- Flush handle of a door lock: springs up 45 degrees, turns a shaft, and houses the key cylinder.
- Datum: the shaft's axis and the lock's front face.
- Hinge: 5 mm pin on the axis, 10.5 deep, in a fork 13 mm wide whose floor is 15.5 deep. A torsion spring, 9 mm outside, sits on the pin.
- Pocket: 24.6 mm wide. The handle may come down 0.5 mm off line. A boss 8.6 mm across stands in the pocket, 25.6 mm out, with its top 2.3 deep; it stops a handle that is pressed too far down.
- Latch: a catch edge 65.6 mm out and 2.3 deep, which swings outward to release and must be pushed aside on closing.
- Cylinder 50.9 mm out: plug 12 mm, cap 17.2 mm, plug's shoulder 5.4 deep and end 21.4 deep. Five wafers, 4.8 wide, spring out to 7.4 mm radius. The plug's tail has a 210 degree notch and must turn 180.
- Loads: 200 N pull at the cylinder, 5 N m of turning.
- 100,000 a year, outdoors.

Plate, barrel, ledge and hinge tongue in one piece call for die casting. I use zinc with satin chrome.

The plate is 24 mm wide, about 0.3 mm clear each side. Below 2.3 mm its sides slope in at 20 degrees, by 1 mm, and so guide an off-line handle into the pocket. Its underside is hollowed to a 2 mm skin, which leaves 0.3 mm over the pocket's boss.

At the tip a ledge, 14 mm wide and 2 mm long, lies 1.7 mm under the catch. It carries 200 x 50.9 / 65.6 = 155 N. Its lower side slopes, to push the catch away on closing.

The tongue is 12.6 mm wide and passes the turning load to the fork. It is slotted for the spring, and a flat under its heel lands on the fork's floor at 45 degrees.

The barrel is 17.6 mm outside with a 12.25 mm bore. Grooves to 7.5 mm radius take the wafers. A 30 degree lug on its end leaves the tail's notch 180 degrees.

The part in FreeCAD (millimetres):

```python
"""Handle. Z = 0 is the lock's front face and depths are negative; the shaft's axis stands at x = 34.3, and the tip points to -X."""

import math

import FreeCAD as App
import Part
from FreeCAD import Vector

DRAFT = 1
FIT_DRAFT = 0.6
WALL = 2
ROOT = 0.4
RUNNING = 0.08
FLANGE_W = 36.8
SHAFT_X, PLUG_X = 34.3, -16.6
PIVOT_Z = -10.5
PIVOT_D = 5
HEAD_TOP = -15.5
HANDLE_W, HANDLE_TIP, HANDLE_T, SHOULDER_X = 24, -31, 5, 19
TONGUE_W, HEEL_X, HEEL_R, HEEL_DROP = 12.6, 24.8, 9.8, 8.2
CATCH_Z, LEDGE_L, LEDGE_W, LEAD_IN = -2.3, 2, 14, 20
LEDGE_TIP = [(HANDLE_TIP - LEDGE_L, CATCH_Z - 0.95), (HANDLE_TIP - 1.1, CATCH_Z - 0.15), (HANDLE_TIP, CATCH_Z)]
LIFT = 45
HOLLOW_X = (-4.5, 19.5)
HOLLOW_W = 11
RECESS_D, RECESS_FLOOR = 17.9, -5.4
BARREL_D, BARREL_END, BARREL_BORE = 17.6, -21.2, 12.25
LUG_ANGLES = (75, 105)
CODE = "BCBAB"
WAFER_D = 11.8
WAFER_W = 4.8
THROW = 1.5
WAFER_Z = [-6.7 - 2 * i for i in range(len(CODE))]
TAIL_T = 2

ORIGIN = Vector(0, 0, 0)
X_AXIS, Y_AXIS, Z_AXIS = Vector(1, 0, 0), Vector(0, 1, 0), Vector(0, 0, 1)


def span(x0, x1, width, r=0):
    """A rectangle from x0 to x1."""
    corners = []
    if r:
        y = width / 2 - r
        # Each corner: centre, radius, start angle and sweep
        corners = [
            (x1 - r, y, r, 0, 90),
            (x0 + r, y, r, 90, 90),
            (x0 + r, -y, r, 180, 90),
            (x1 - r, -y, r, 270, 90),
        ]
    return x0, x1, width, corners


def edges_at(solid, z):
    """The edges that lie at height z."""
    return [e for e in solid.Edges if all(abs(v.Z - z) < 1e-4 for v in e.Vertexes)]


def draw(outline, z0, z1, edge=0, angle=DRAFT):
    """Extrudes an outline from z0 to z1 with draft, and rounds its far edge."""
    x0, x1, width, corners = outline
    low, high = min(z0, z1), max(z0, z1)
    height = high - low
    inset = height * math.tan(math.radians(angle))
    # Insets of the lower and the upper face
    a, b = (0, inset) if z1 > z0 else (inset, 0)
    half = width / 2
    solid = Part.makeWedge(
        x0 + a, low, a - half, b - half, x0 + b, x1 - a, high, half - a, half - b, x1 - b
    ).rotated(ORIGIN, X_AXIS, 90)
    for x, y, r, start, sweep in corners:
        base = Vector(x, y, low)
        sector = Part.makeCylinder(2 * r, height, base, Z_AXIS, sweep).rotated(base, Z_AXIS, start)
        cone = Part.makeCone(r - a, r - b, height, base, Z_AXIS, sweep).rotated(base, Z_AXIS, start)
        solid = solid.cut(sector).fuse(cone)
    if corners:
        solid = solid.removeSplitter()
    if edge:
        solid = solid.makeFillet(edge, edges_at(solid, z1))
    return solid


def rod(d, z0, z1, x=0, edge=0, angle=DRAFT):
    """A round boss or core with draft, from z0 down to z1."""
    length = z0 - z1
    far_r = d / 2 - length * math.tan(math.radians(angle))
    base = Vector(x, 0, z1)
    # The seam faces -Y, clear of the wafer grooves and the lug
    solid = Part.makeCone(far_r, d / 2, length, base, Z_AXIS).rotated(base, Z_AXIS, -90)
    if edge:
        solid = solid.makeFillet(edge, edges_at(solid, z1))
    return solid


def plate(points, half_width):
    """A profile of (x, z) points, extruded to both sides of the XZ plane."""
    corners = [Vector(x, -half_width, z) for x, z in points]
    face = Part.Face(Part.makePolygon(corners + corners[:1]))
    return face.extrude(Vector(0, 2 * half_width, 0))


def blend(body, z, d):
    """Rounds the circle of diameter d where a boss or recess meets the flat face at height z."""
    edges = [
        e
        for e in edges_at(body, z)
        if isinstance(e.Curve, Part.Circle)
        and abs(e.Curve.Center.z - z) < 0.01
        and abs(e.Curve.Radius - d / 2) < 0.01
    ]
    return body.makeFillet(ROOT, edges)


def heel_cone():
    """The slope behind the handle's tongue."""
    wide = HEEL_R + HEEL_DROP
    slope = Part.makeCone(wide, HEEL_R, HEEL_DROP, Vector(HEEL_X, 0, -HEEL_DROP))
    foot = Part.makeCylinder(wide, HEEL_DROP, Vector(HEEL_X, 0, -2 * HEEL_DROP))
    # The seam faces -X, away from the slope
    return slope.fuse(foot).rotated(Vector(HEEL_X, 0, 0), Z_AXIS, 180)


def handle_tongue():
    """It hangs in the shaft's fork; the flat under its heel lands on the shaft at full lift"""
    gap = PIVOT_Z - HEAD_TOP
    c, s = math.cos(math.radians(LIFT)), math.sin(math.radians(LIFT))
    flat = [(SHAFT_X + u * c + gap * s, PIVOT_Z + u * s - gap * c) for u in (2, 12)]
    profile = plate(
        [(SHOULDER_X, 0), (SHOULDER_X, -HANDLE_T + 1), (SHAFT_X - 3, PIVOT_Z - 3.5), *flat, (flat[1][0], 0)],
        TONGUE_W,
    ).fuse(Part.makeCylinder(gap - 0.3, 2 * TONGUE_W, Vector(SHAFT_X, -TONGUE_W, PIVOT_Z), Y_AXIS))
    return (
        draw(span(SHOULDER_X + 1, SHAFT_X + 10, TONGUE_W), 0, HEAD_TOP, angle=FIT_DRAFT)
        .common(profile)
        .common(heel_cone())
    )


def handle_casting():
    half, r = HANDLE_W / 2, 1.6
    plan = (
        HANDLE_TIP,
        SHOULDER_X + half,
        HANDLE_W,
        [
            (SHOULDER_X, 0, half, -90, 180),
            (HANDLE_TIP + r, half - r, r, 90, 90),
            (HANDLE_TIP + r, -half + r, r, 180, 90),
        ],
    )
    body = (
        draw(plan, CATCH_Z, 0, edge=0.5)
        .fuse(draw(plan, CATCH_Z, -HANDLE_T, angle=LEAD_IN))  # the bevel steers the handle into its pocket
        .fuse(handle_tongue())
        .removeSplitter()
    )

    # Ledge under the catch, with a lead-in for closing and one for the returning catch; hollow underside; room for the spring
    ledge = plate(
        [
            (HANDLE_TIP + 2, CATCH_Z),
            *LEDGE_TIP[::-1],
            (HANDLE_TIP + 0.1, -HANDLE_T),
            (HANDLE_TIP + 2, -HANDLE_T),
        ],
        LEDGE_W / 2,
    )
    hollow = draw(span(*HOLLOW_X, HOLLOW_W, 2), -HANDLE_T, -WALL, edge=0.6, angle=2)
    room = draw(span(SHOULDER_X - 3, SHAFT_X + 5.2, TONGUE_W - 2 * WALL), HEAD_TOP, -WALL)
    room = room.makeChamfer(6, [max(edges_at(room, -WALL), key=lambda e: e.CenterOfMass.x)])
    body = body.fuse(ledge).cut(hollow).cut(room)

    # Barrel with two wafer grooves and the lug that stops the tail
    body = body.fuse(rod(RECESS_D + 3, -HANDLE_T, RECESS_FLOOR - WALL, PLUG_X, edge=0.5))
    body = body.fuse(rod(BARREL_D, RECESS_FLOOR - WALL, BARREL_END, PLUG_X))
    lug = rod(BARREL_D - 0.8, BARREL_END, BARREL_END - TAIL_T, PLUG_X).cut(
        rod(BARREL_BORE + 0.9, BARREL_END, BARREL_END - TAIL_T, PLUG_X, angle=-DRAFT)
    )
    first, last = LUG_ANGLES
    for turn in (first, last + 180):
        side = (
            Part.makeBox(60, 30, 10, Vector(-30, 0, -5))
            .rotated(ORIGIN, X_AXIS, DRAFT)
            .rotated(ORIGIN, Z_AXIS, turn)
            .translated(Vector(PLUG_X, 0, BARREL_END))
        )
        lug = lug.common(side)
    body = body.fuse(lug).cut(rod(RECESS_D, 0, RECESS_FLOOR, PLUG_X)).removeSplitter()
    for z, d in ((0, RECESS_D), (-HANDLE_T, RECESS_D + 3), (RECESS_FLOOR - WALL, BARREL_D)):
        body = blend(body, z, d)
    body = body.cut(rod(BARREL_BORE, RECESS_FLOOR, BARREL_END, PLUG_X, angle=FIT_DRAFT))
    grooves = rod(
        WAFER_D + 2 * (THROW + 0.11), RECESS_FLOOR, WAFER_Z[-1] - 1.5, PLUG_X, angle=FIT_DRAFT
    ).common(
        draw(
            span(PLUG_X - BARREL_D / 2, PLUG_X + BARREL_D / 2, WAFER_W + 0.7),
            RECESS_FLOOR,
            WAFER_Z[-1] - 1.5,
            angle=FIT_DRAFT,
        )
    )
    return body.cut(grooves)


cross_hole = Part.makeCylinder(
    (PIVOT_D + RUNNING) / 2, FLANGE_W, Vector(SHAFT_X, -FLANGE_W / 2, PIVOT_Z), Y_AXIS
)

result = handle_casting().cut(cross_hole).removeSplitter()
Part.show(result)
```
